- Closes the lower end of a prayer wheel's drum, carries its lower bearing hub, and makes the paper roll turn with the drum. Its outer face shows a lotus pattern.
- Datum: that outer face; heights run into the drum.
- Drum wall: its end face, 47 mm across, rests at 3 mm, with a 43 mm bore 6.5 mm deep behind it. Beads on the wall reach 24.65 mm radius and must not touch the table when the wheel lies down.
- Hub: a spigot 8.48 mm across and 6 mm long, with a 10.5 mm shoulder against the datum.
- Roll: 34 mm across, on a card core with a 12 mm hole, chamfered 0.8 mm; its end rests at 2 mm.
- Largest diameter: 55 mm.
- Load: 39 N sideways, 6 mm outside the datum.
- 20,000 a year, for dry use.

A patterned face on 20,000 pieces a year calls for die casting, in zinc. Grooves 0.35 mm wide and 0.25 mm deep, with 20 degrees of draft, leave the die cleanly. They hold a black wash under the antique brass finish.

The plate is 2 mm thick. Its half-round rim is 3 mm high and 50 mm across, which is 0.35 mm beyond the beads, so the wheel lies on its rims.

Casting is too coarse for the fits. The 6 mm lip is turned to 42.97 mm, for a close bonded fit in the wall, in the same chucking as the 8.5 mm bore, so hub and wall share one axis.

The boss ends 6 mm above the datum and gives the spigot its full length. It tapers from 12.4 to 12.1 mm with its draft, so the card core pushes on and grips. Its root fillet of 0.6 mm hides in the core's chamfer.

The model, in build123d:

```python
"""Bottom cover."""

from functools import cache
from math import cos, radians, sin, tan
from build123d import *

DRUM_D = 50
RIM_H = 3
DRAFT = 2  # on the cast faces inside the drum
EDGE = 0.3  # chamfer of turned pieces
PLATE_T, LIP_H, LIP_BORE, CAST_FILLET = 2, 6, 39.4, 0.6
BOSS_D = 12.4
BOSS_H = 6
SEAT_D, SEAT_PLAY = 43, 0.03  # the cover is centred in the wall by an H7/g6 fit
RELIEF_D = 41.8
REGISTER_D = 44
GROOVE_W, GROOVE_DEPTH = 0.35, 0.25
GROOVE_DRAFT = 20
GROOVE_FLOOR = GROOVE_W - 2 * GROOVE_DEPTH * tan(radians(GROOVE_DRAFT))
PETALS, KEYS, RING_RADII = 8, 16, (10.1, 19.7)
KEY_R, KEY_STEP, KEY_COLUMNS = 20.5, 0.9, 9
KEY = [(1, 1), (0, 1), (0, 2), (2, 2), (2, 0), (-1, 0), (-1, 3), (3, 3), (3, 0), (7, 0), (7, 3), (4, 3), (4, 1), (6, 1), (6, 2), (5, 2)]  # column, row
PETAL_SIDES = [[(3.2, 9.6), (4.3, 11.8), (4.7, 14), (4.2, 16.4), (2.4, 18.1), (0.8, 18.9), (0, 19.6)],
               [(0.4, 7.6), (1, 6.4), (0.8, 4.6)],
               [(0.4, 7.6), (1.5, 7.7), (2.2, 6.8), (2.2, 5.4)]]
PETAL_LINES = [[(-2.5, 9.8), (-3.2, 12), (-3.1, 14.6), (-2.1, 16.5), (0, 17.3), (2.1, 16.5), (3.1, 14.6), (3.2, 12), (2.5, 9.8)],
               [(-1.1, 17.1), (-0.7, 16), (-0.9, 14.8), (-0.5, 13.7), (0.4, 13.3), (1.1, 13.8)],
               [(0.3, 17.3), (0.8, 16.1), (0.4, 14.8), (0.6, 14.1), (1.1, 13.8)],
               [(-0.9, 15.1), (-1.6, 14.8), (-2.2, 15.4), (-2.1, 16.5)],
               [(0.6, 15.3), (1.5, 14.7), (2.3, 15.1), (2.5, 16)],
               [(1.6, 15.6), (1.6, 16.1), (2.1, 16.5)], [(-1.5, 15.6), (-1.7, 16), (-1.4, 16.4)],
               [(-1.6, 7.7), (-1.7, 9), (-1, 10)], [(1.6, 7.7), (1.7, 9), (1, 10)]]
BUD_SIDES = [[(2.3, 16.8), (2.1, 18), (0.9, 18.8), (0, 19.6)], [(0, 6.7), (0.5, 7.1), (0.8, 7.6)], [(0.8, 7.6), (0.3, 8), (0, 8.5)]]
BUD_LINES = [[(-1.7, 16), (-1.2, 17.1), (0, 17.6), (1.2, 17.1), (1.7, 16)], [(0, 17.6), (0.6, 16.9), (0.4, 16.2), (-0.2, 16.3)], [(0, 8.4), (0, 10.1)]]
SPIGOT_D = 8.5
SLOPE = tan(radians(DRAFT))


def polar(radius, angle):
    return Vector(radius * cos(radians(angle)), radius * sin(radians(angle)))


def stroke(points, width):
    """A round-ended band along a smooth curve through the points."""
    path, count = Edge.make_spline([Vector(p) for p in points]), 2 * len(points)
    spots = [(path @ (k / count), path % (k / count) * width / 2) for k in range(count + 1)]
    left, right = ([p + way.rotate(Axis.Z, turn) for p, way in spots] for turn in (90, -90))
    return Face(Wire([Edge.make_spline(left), Edge.make_three_point_arc(left[-1], spots[-1][0] + spots[-1][1] / 2, right[-1]),
                      Edge.make_spline(right), Edge.make_three_point_arc(left[0], spots[0][0] - spots[0][1] / 2, right[0])]))


def fret(points, width):
    """A mitred band through the columns and rows of the key border."""
    steps = [(Vector(b) - Vector(a)).normalized() for a, b in zip(points, points[1:])]
    mitres = [steps[0], *(a + b for a, b in zip(steps, steps[1:])), steps[-1]]
    half, spots = width / KEY_STEP / 2, [Vector(p) for p in points]
    spots = [spots[0] - steps[0] * half, *spots[1:-1], spots[-1] + steps[-1] * half]
    left, right = ([p + m.rotate(Axis.Z, turn) * half for p, m in zip(spots, mitres)] for turn in (90, -90))
    corners = [polar(KEY_R + p.Y * KEY_STEP, -p.X * 360 / KEYS / KEY_COLUMNS) for p in left + right[::-1]]
    return Face(Wire([Edge.make_line(a, b) if abs(a.length - b.length) > 0.01 else Edge.make_three_point_arc(a, (a + b).normalized() * a.length, b)
                      for a, b in zip(corners, corners[1:] + corners[:1])]))


def grooves(band, lines):
    """The grooves along these lines, under z = 0. They narrow toward the floor, for draft."""
    with BuildPart() as cut:
        for line in lines:
            loft([band(line, GROOVE_W), Pos(0, 0, -GROOVE_DEPTH) * band(line, GROOVE_FLOOR)], ruled=True)
    return cut.part


def cover_pattern():
    """The grooves of a cover: key border, lotus and rosette."""
    with BuildPart() as rings:
        with BuildSketch(Plane.XZ):
            with Locations(*[(radius, 0) for radius in RING_RADII]):
                Polygon((-GROOVE_W / 2, 0), (-GROOVE_FLOOR / 2, -GROOVE_DEPTH), (GROOVE_FLOOR / 2, -GROOVE_DEPTH), (GROOVE_W / 2, 0), align=None)
        revolve(axis=Axis.Z)
    petal, bud = (grooves(stroke, sides + lines + [[(-x, y) for x, y in side] for side in sides])
                  for sides, lines in ((PETAL_SIDES, PETAL_LINES), (BUD_SIDES, BUD_LINES)))
    motifs = ((rings.part, 1, 0), (grooves(fret, [KEY]), KEYS, 0), (petal, PETALS, 0), (bud, PETALS, 180 / PETALS))
    return [Rot(0, 0, start + k * 360 / count) * solid for motif, count, start in motifs for solid in motif.solids() for k in range(count)]


@cache
def cover_plate():
    """The patterned plate with rim and lip, face down."""
    top, lip_r, flat_r, register_r = RIM_H + LIP_H, LIP_BORE / 2, (DRUM_D - RIM_H) / 2, (REGISTER_D - SEAT_PLAY) / 2
    with BuildPart() as plate:
        with BuildSketch(Plane.XZ) as half:
            with BuildLine():
                Polyline((flat_r, RIM_H), (register_r, RIM_H), (register_r, top), (lip_r, top), (lip_r - SLOPE * (top - PLATE_T), PLATE_T),
                         (0, PLATE_T), (0, 0), (flat_r, 0))
                ThreePointArc((flat_r, 0), (DRUM_D / 2, RIM_H / 2), (flat_r, RIM_H))
            make_face()
            fillet(half.vertices().filter_by(lambda v: v.X > 1 and abs(v.Y - PLATE_T) < 0.01), CAST_FILLET)
        revolve(axis=Axis.Z)
        add([Rot(180, 0, 0) * solid for solid in cover_pattern()], mode=Mode.SUBTRACT)
    return plate.part


def cover_body(boss_d):
    """The plate with its boss."""
    with BuildPart() as cover:
        add(cover_plate())
        with BuildSketch(Plane.XZ) as half:
            Polygon((0, PLATE_T / 2), (boss_d, PLATE_T / 2), (boss_d, PLATE_T), (boss_d / 2, PLATE_T),
                    (boss_d / 2 - SLOPE * (BOSS_H - PLATE_T), BOSS_H), (0, BOSS_H), align=None)
            fillet(half.vertices().sort_by_distance((boss_d / 2, PLATE_T))[0], CAST_FILLET)
        revolve(axis=Axis.Z)
    return cover.part


def lip_cut(diameter, start, relief_w=0):
    """The section that is turned off a cover's lip, from the height start to its chamfered end."""
    r, top = diameter / 2, RIM_H + LIP_H
    root = [(RELIEF_D / 2, start), (RELIEF_D / 2, start + relief_w), (r, start + relief_w)] if relief_w else [(r, start)]
    return [(r - EDGE, top), (r, top - EDGE), *root[::-1], (REGISTER_D / 2, start), (REGISTER_D / 2, top)]


with BuildPart() as cover:
    add(cover_body(BOSS_D))
    with BuildSketch(Plane.XZ):
        Polygon(*lip_cut(SEAT_D - SEAT_PLAY, RIM_H), align=None)
    revolve(axis=Axis.Z, mode=Mode.SUBTRACT)
    Hole(SPIGOT_D / 2)

result = cover.part
```
